Two folding blades swing between a pair of flat hub plates on a drone's rotor. This part holds the plates apart and limits how far the blades fold.

Requirements, from the rotor axis and the lower plate's upper face:
- The plates stand 18 mm apart.
- Four M6 screws on a 42 mm circle, at 45 degrees to the line of the blade pivots, clamp the stack to the motor.
- Each plate has a 26.3 mm hole in its middle. The head of the motor's shaft plugs the lower one, its top 2 mm below the plate's upper face; the upper one is open.
- Blade pivots lie 55 mm either side of the axis. Each blade's eye is 42 mm across; its shank is about 36 mm wide 30 mm out from the pivot.
- Blades must fold at least 110 degrees either way, then stop against this part.
- Peak torque is 40 N m and thrust 540 N, at up to 1,920 rpm.
- Rain, dust and spray reach it.
- Make 16,000 a year.

Four loose sleeves would hold the plates apart, but a fitter would have to line them up. One die-cast A380 ring joins them and drops in as a single piece.

The four bosses are 13 mm across and carry the screws' clamping force straight from plate to plate. The torque is 40 N m / 21 mm / 4 = 476 N at each screw, which friction under the clamped faces should take. The ring between the bosses only ties them together, so it thins from 4 to 2.6 mm with its draft.

The bosses also form the stops. They reach 27.5 mm from the axis, and a folding shank meets one at about 124 degrees, where a screw stands close behind the boss's wall.

The screw holes are cast, tapering from 8 to 6.5 mm, and still clear M6. A small flat on the ring takes the gate.

Rain and spray fall through the upper plate's hole. In a closed ring they could stand up to 18 mm deep, over the shaft's head, and corrode both. So the ring has four notches in its lower edge, 4 mm wide and 2 mm high, one in each span between bosses. They lie off the middle of the spans, clear of the gate's flat, and taper for the die. They can't drain the lower plate's hole: up to 2 mm of water stays there over the shaft's head until the rotor next spins and throws it out. The ring also fits upside down, but then it doesn't drain, so the fitter must put it in with its notches down.

CAD program (CadQuery, mm):

```python
"""Hub spacer. Stands between the hub plates, and stops the folded blades."""

import cadquery as cq

HUB_PCD = 42
ROOT_T = 14
PTFE_T = 2
HUB_GAP = ROOT_T + 2 * PTFE_T

SPACER_LAND = 23.1  # a flat for the gate
NOTCH_W, NOTCH_H, NOTCH_Y = 4, 2, 5.5  # drains in the lower edge, off the middle of each span to clear the gate's flat

ring = (
    cq.Workplane("XZ")
    .polyline([(19, 0), (23, 0), (22.4, HUB_GAP), (19.8, HUB_GAP)])
    .close()
    .revolve(360, (0, 0, 0), (0, 1, 0))
)
pegs = cq.Workplane("XY").polarArray(HUB_PCD / 2, 45, 360, 4).circle(13 / 2).extrude(HUB_GAP, taper=1.2)
land = cq.Workplane("XY", origin=(21, 0, 0)).box(SPACER_LAND - 21, 4.4, 2.2, centered=(False, True, False))
holes = cq.Workplane("XY").polarArray(HUB_PCD / 2, 45, 360, 4).circle(8 / 2).extrude(HUB_GAP, taper=2.3)
notch = cq.Workplane("XY").center(20, NOTCH_Y).rect(10, NOTCH_W).extrude(NOTCH_H, taper=2)

spacer = ring.union(pegs).union(land).cut(holes)
for a in range(0, 360, 90):
    spacer = spacer.cut(notch.rotate((0, 0, 0), (0, 0, 1), a))

result = spacer
```
